Design the carrier of a brake's friction ring. It joins the ring to a hub on the motor shaft and must float along that hub, so that both rubbing faces share the load.

Requirements:
- Hub: twelve straight splines, 23 mm across the roots and 26 across the tips, each 2.6 wide and 3 long.
- Friction ring: phenolic compound, 46 to 54 mm across and 4 thick, hot pressed round the carrier's rim and centred on its thickness.
- Torque: 2.35 N m, in both directions.
- Travel along the splines: 0.22 mm when the brake opens, more as the ring wears.
- Air up to 110 °C, with lining dust.
- 20,000 a year.

A flat disc is enough, because the friction ring supplies the thickness. It is stamped from 1.5 mm DC01 and phosphated so that the compound bonds. That leaves 1.25 mm of lining on each side, and the disc stays within the 3 mm splines as it floats.

The torque gives 2350 / 12.25 = 192 N at the splines, or 16 N a tooth when all twelve share it. The opening is 0.1 mm wider than each spline, so the disc slides freely; the cost is a little play when the brake holds.

The rim is 51 mm across and reaches 2.5 mm into the ring, with 1.5 mm of compound outside it. Twelve half-round scallops, 1.5 mm deep, fill with compound during pressing. They key the ring against turning, so the torque does not rest on the bond alone: 92 N at the rim is under 8 N a scallop.

CAD program (build123d, mm):

```python
"""Brake disc."""

from math import cos, radians, sin
from build123d import *

DISC_D = 51
DISC_T = 1.5
SCALLOPS = 12
SCALLOP_D = 3
SPLINES = 12
SPLINE_ROOT_D = 23
SPLINE_TIP_D = 26
SPLINE_W = 2.6
SPLINE_PLAY = 0.05
UP = (Align.CENTER, Align.CENTER, Align.MIN)


def polar(radius, angle):
    return radius * cos(radians(angle)), radius * sin(radians(angle))


def turned(point, angle):
    """A point, with or without a corner radius, turned about the axis."""
    c, s = polar(1, angle)
    return point[0] * c - point[1] * s, point[0] * s + point[1] * c, *point[2:]


def around(points, count):
    return [turned(point, 360 * k / count) for k in range(count) for point in points]


def outline(corners, plane=Plane.XY):
    """A sketch through corners (x, y) or (x, y, radius)."""
    with BuildSketch(plane) as sketch:
        Polygon(*[corner[:2] for corner in corners], align=None)
        for radius in {corner[2] for corner in corners if len(corner) > 2}:
            spots = [Vector(corner[:2]) for corner in corners if corner[2:] == (radius,)]
            fillet([v for v in sketch.vertices() if any((Vector(v) - spot).length < 1e-4 for spot in spots)], radius)
    return sketch.sketch


def spline_corners(play=0):
    root, tip, half = SPLINE_ROOT_D / 2 + 2 * play, SPLINE_TIP_D / 2 + 2 * play, SPLINE_W / 2 + play
    return around([(root, -half, 0.5), (tip, -half, 0.5), (tip, half, 0.5), (root, half, 0.5)], SPLINES)


with BuildPart() as disc:
    Cylinder(DISC_D / 2, DISC_T, align=UP)
    extrude(outline(spline_corners(SPLINE_PLAY)), DISC_T, mode=Mode.SUBTRACT)
    with PolarLocations(DISC_D / 2, SCALLOPS):
        Hole(SCALLOP_D / 2)

result = disc.part
```
